Design the half wheel that guides one edge of a rubber track. Two halves sit on each axle, one on either side of the frame. The datum is the outer face of the bearing's inner ring (40 mm bore, 44 mm outside); distances run outward.

- The hub's end, 40 mm in diameter, stands out 5.5 mm and has two M6 threads on a 28 mm circle. The half wheel must also hold the inner ring in place.
- The fixed frame ends at 1.5 mm, with a 48 mm hole round the axle.
- The belt's edge is at 13.6 mm. Its inner face runs at 43.8 mm radius, with 22 teeth to the turn, 2.3 mm high and about 6 mm wide at the foot. It is 3.5 mm thick. A toothed pulley on the same hub keeps a gap of the belt in line with each M6 thread.
- Load: 330 N on the axle, and about 230 N sideways when the robot turns on the spot.
- Mud, grit and water.
- 2,400 a year.

I mill it from 6061 plate, ribs first, so rim, bore and clamping face stay true to each other without casting tools.

Eleven ribs, 3.6 mm wide, enter every second gap of the belt. One lies in line with a screw hole, so they meet gaps whichever way round the half wheel is screwed on. The gaps are over 6 mm wide, so small stones and wear don't jam them. A 97 mm flange, 4 mm thick, stands 0.4 mm outside the belt's edge and 1.2 mm above its back, which takes the side load.

The flange and the belt close off the spaces between the ribs on two sides. Mud would pack there, so a 12 mm hole leads out of each through the flange.

At the centre, a 43.5 mm boss presses on the inner ring. The pocket inside it is 5.7 mm deep over the 5.5 mm hub end, so the two M6 screws clamp the ring and not the hub. Root radii of 3.2 mm between the ribs suit a 6 mm cutter.

The part in FreeCAD (millimetres):

```python
"""Ground wheel. z runs outward from the ribs' inner ends; the datum, the inner ring's outer face, is z = -2.5."""

import math
import FreeCAD as App
import Part
from FreeCAD import Vector


def on(points, z):
    return [Vector(x, y, z) for x, y in points]


def polar(radius, angle):
    return (radius * math.cos(math.radians(angle)), radius * math.sin(math.radians(angle)))


def bolt_circle(d, count, start=0):
    return [polar(d / 2, start + 360 * k / count) for k in range(count)]


Z = Vector(0, 0, 1)
CLEAR = {2: 2.4, 2.5: 2.9, 3: 3.4, 4: 4.5, 5: 5.5, 6: 6.6, 8: 9}  # ISO 273 medium
LEAD_IN = 0.5
GROUND_WHEEL = (11, 43.8, 97)
WHEEL_FOOT, WHEEL_RIM, WHEEL_FLANGE, WHEEL_HOLE, WHEEL_RIB = 27, 11.5, 4, 12, 3.6
WHEEL_SCREWS = bolt_circle(28, 2)
HUB_D = 43.5
HUB_SHOULDER = 17.5
HUB_END = 30


def drill(shape, points, out, d, depth):
    """Plain holes into the face that looks along out."""
    return shape.cut([Part.makeCylinder(d / 2, depth, p, -out) for p in points])


def seat(shape, point, out, d, depth):
    """A bore with a lead-in."""
    shape = drill(shape, [point], out, d, depth)
    return shape.cut(Part.makeCone(d / 2 + LEAD_IN, d / 2, LEAD_IN, point, -out))


def rib_profile(ribs, radius, core, fillet):
    """A round core with ribs out to radius, filleted where they leave the core."""
    half = WHEEL_RIB / 2
    center = Vector(math.sqrt((core + fillet) ** 2 - (half + fillet) ** 2), half + fillet, 0)
    root = center * (core / (core + fillet))
    foot = Vector(center.x, half, 0)
    middle = center + ((root + foot) * 0.5 - center).normalize() * fillet
    tip = Vector(math.sqrt(radius ** 2 - half ** 2), half, 0)
    low_root, low_middle, low_foot, low_tip = [Vector(p.x, -p.y, 0) for p in (root, middle, foot, tip)]

    # one rib and the gap after it
    root_angle = math.degrees(math.atan2(root.y, root.x))
    gap_middle, next_root = on([polar(core, 180 / ribs), polar(core, 360 / ribs - root_angle)], 0)
    pitch = [
        Part.Arc(low_root, low_middle, low_foot).toShape(),
        Part.LineSegment(low_foot, low_tip).toShape(),
        Part.Arc(low_tip, Vector(radius, 0, 0), tip).toShape(),
        Part.LineSegment(tip, foot).toShape(),
        Part.Arc(foot, middle, root).toShape(),
        Part.Arc(root, gap_middle, next_root).toShape(),
    ]
    edges = [e.rotated(Vector(0, 0, 0), Z, 360 * k / ribs) for k in range(ribs) for e in pitch]
    return Part.Face(Part.Wire(edges))


def wheel_half(ribs, radius, flange):
    """A flange with a ring of holes, and ribs that enter every second gap of the belt."""
    top = WHEEL_RIM + WHEEL_FLANGE
    foot = HUB_SHOULDER + 7 - WHEEL_FOOT
    wheel = rib_profile(ribs, radius, radius - 14, 3.2).extrude(Z * WHEEL_RIM)
    wheel = wheel.fuse([
        Part.makeCylinder(flange / 2, WHEEL_FLANGE, Vector(0, 0, WHEEL_RIM)),
        Part.makeCylinder(HUB_D / 2, -foot, Vector(0, 0, foot)),  # bears on the inner ring
    ]).removeSplitter()
    wheel = seat(wheel, Vector(0, 0, foot), -Z, 40.05, HUB_END - HUB_SHOULDER - 6.8)
    wheel = drill(wheel, on(bolt_circle(2 * radius - 13, ribs, 180 / ribs), top), Z, WHEEL_HOLE, WHEEL_FLANGE)
    wheel = drill(wheel, on(WHEEL_SCREWS, top), Z, CLEAR[6], top)
    return wheel.removeSplitter()


result = wheel_half(*GROUND_WHEEL)
Part.show(result)
```
